- Joins a gripper to the turning output of a robot's wrist.
- Datum: the reducer's output face and the axis; angles count from the reducer's dowel hole nearer its grease opening, anticlockwise seen from above.
- Above: output 130 across, six M10 threads on 90 from 30°, two 10.02 dowel holes on 90 at 0° and 180°. A grease opening lies 50 out at 75°. The fixed case begins 8 above the datum.
- Below: the gripper's face is 25 under the datum. It wants six M10 on 125 from 0°, a 10 mm dowel on 125 at -30° and a central pilot.
- New grease must enter here from outside, without opening the joint.
- It carries 200 kg and 780 N m, with peaks of 1,950.
- Dust; 60 a year.

Two bolt circles share a disc only 25 thick, so they have to be kept apart. The reducer's screws go in from below, with heads sunk in counterbores of 18 by 11. The gripper's threads lie between them on the larger circle, 16 deep and blind.

The central bore is 63. It leaves 4.5 of steel to the counterbores, which a larger pilot would take away.

The disc is turned from C45, 160 across. A rim 4 high reaches round the output with 0.25 of play and stays 4 below the fixed case. At 780 N m each inner screw passes 780 / (6 x 0.045) = 2.9 kN by friction. A pressed-in dowel on each face backs the screws at the peaks.

For grease, a nipple's thread in the rim leads to a drilled way of 6, from which one of 5 rises to the reducer's opening. Zinc plating keeps off rust.

The model, in CadQuery:

```python
"""Tool flange. z = 0 is the gripper's face and z points up; the brief's datum, the reducer's output face, is at z = 25."""

import math
import cadquery as cq


def polar(r, angle):
    return (r * math.cos(math.radians(angle)), r * math.sin(math.radians(angle)))


FLANGE_DROP = 185
LEAD_IN = 0.8
PITCH = {3: 0.5, 4: 0.7, 5: 0.8, 6: 1, 8: 1.25, 10: 1.5, 12: 1.75, 16: 2, 20: 2.5}
CLEAR = {3: 3.4, 4: 4.5, 5: 5.5, 6: 6.6, 8: 9, 10: 11, 12: 13.5, 16: 17.5, 20: 22}
DOWEL = (10, 20)
DOWEL_SEAT = 11
TAP_RUNOUT, DRILL_POINT = 3, 0.3  # pitches drilled past a blind thread; the point's height in diameters
WRIST_OUTPUT = -160
HAND_CARRIER = 130
HAND_OUT_PCD = 90
TOOL_D, TOOL_PCD, TOOL_PILOT = 160, 125, 63  # bolt circle and dowel of ISO 9409-1-125-6-M10; the pilot is smaller than that standard's, to clear the reducer's screws
GREASE_WAY = 6
HAND_GREASE = (50, 75)
GREASE_LEVEL = 16

TOOL_T = FLANGE_DROP + WRIST_OUTPUT
TOOL_PLAY = 0.25


def revolved(points):
    return cq.Workplane("XZ").polyline(points).close().revolve(360, (0, 0, 0), (0, 1, 0)).val()


def drilled(d, depth):
    """A plain hole with its drill point, down from z = 0."""
    r = d / 2
    return revolved([(0, 1), (r, 1), (r, -depth - 1), (0, -depth - 1 - d * DRILL_POINT)])


def tapped(d, depth):
    """A blind thread with its core hole, down from z = 0."""
    r = d / 2
    core, bottom = r - PITCH[d] / 2, -depth - TAP_RUNOUT * PITCH[d]
    return revolved([(0, 1), (r, 1), (r, -depth), (core, -depth), (core, bottom), (0, bottom - 2 * core * DRILL_POINT)])


def holes(plane, points, cutter):
    """The cutter at each of the plane's points."""
    return cq.Workplane(plane).pushPoints(points).eachpoint(lambda loc: cutter.moved(loc), True)


smallest = cq.selectors.RadiusNthSelector(0)

# the turned piece, with a lead-in on each edge that stands out
flange = cq.Workplane("XY").circle(TOOL_D / 2).extrude(TOOL_T + 4).edges("%CIRCLE").chamfer(LEAD_IN)
flange = flange.faces(">Z").workplane().hole(HAND_CARRIER + TOOL_PLAY, 4)
flange = flange.faces(">Z").edges(smallest).chamfer(LEAD_IN)
flange = flange.faces(">Z").workplane().hole(TOOL_PILOT)
flange = flange.edges("%CIRCLE").edges(smallest).chamfer(LEAD_IN)

# the screws into the reducer's carrier
flange = (
    flange.faces("<Z").workplane(origin=(0, 0, 0))
    .polarArray(HAND_OUT_PCD / 2, 30, 360, 6)
    .cboreHole(CLEAR[10], 18, 11)
)
flange = flange.faces("<Z").edges(smallest).chamfer(LEAD_IN)

# the gripper's threads, and a dowel in each face
gripper_face = cq.Plane(origin=(0, 0, 0), xDir=(1, 0, 0), normal=(0, 0, -1))
carrier_face = cq.Plane(origin=(0, 0, TOOL_T), xDir=(1, 0, 0), normal=(0, 0, 1))
dowel = drilled(DOWEL[0], DOWEL_SEAT + 1)
flange = (
    flange.cut(holes(gripper_face, [polar(TOOL_PCD / 2, 60 * k) for k in range(6)], tapped(10, 16)))
    .cut(holes(gripper_face, [polar(TOOL_PCD / 2, 30)], dowel))
    .cut(holes(carrier_face, [(HAND_OUT_PCD / 2, 0)], dowel))
)

# a nipple's thread in the rim, the way in from it, and the way on to the face that the reducer's carrier lies on
r, angle = HAND_GREASE
mouth = cq.Plane(origin=(*polar(TOOL_D / 2, angle), GREASE_LEVEL), xDir=(0, 0, 1), normal=(*polar(1, angle), 0))
way_on = cq.Plane(origin=(0, 0, TOOL_T), xDir=(1, 0, 0), normal=(0, 0, 1))
flange = (
    flange.cut(holes(mouth, [(0, 0)], tapped(8, 8)))
    .cut(holes(mouth, [(0, 0)], drilled(GREASE_WAY, TOOL_D / 2 - r)))
    .cut(holes(way_on, [polar(r, angle)], drilled(GREASE_WAY - 1, TOOL_T - GREASE_LEVEL)))
)

result = flange
```
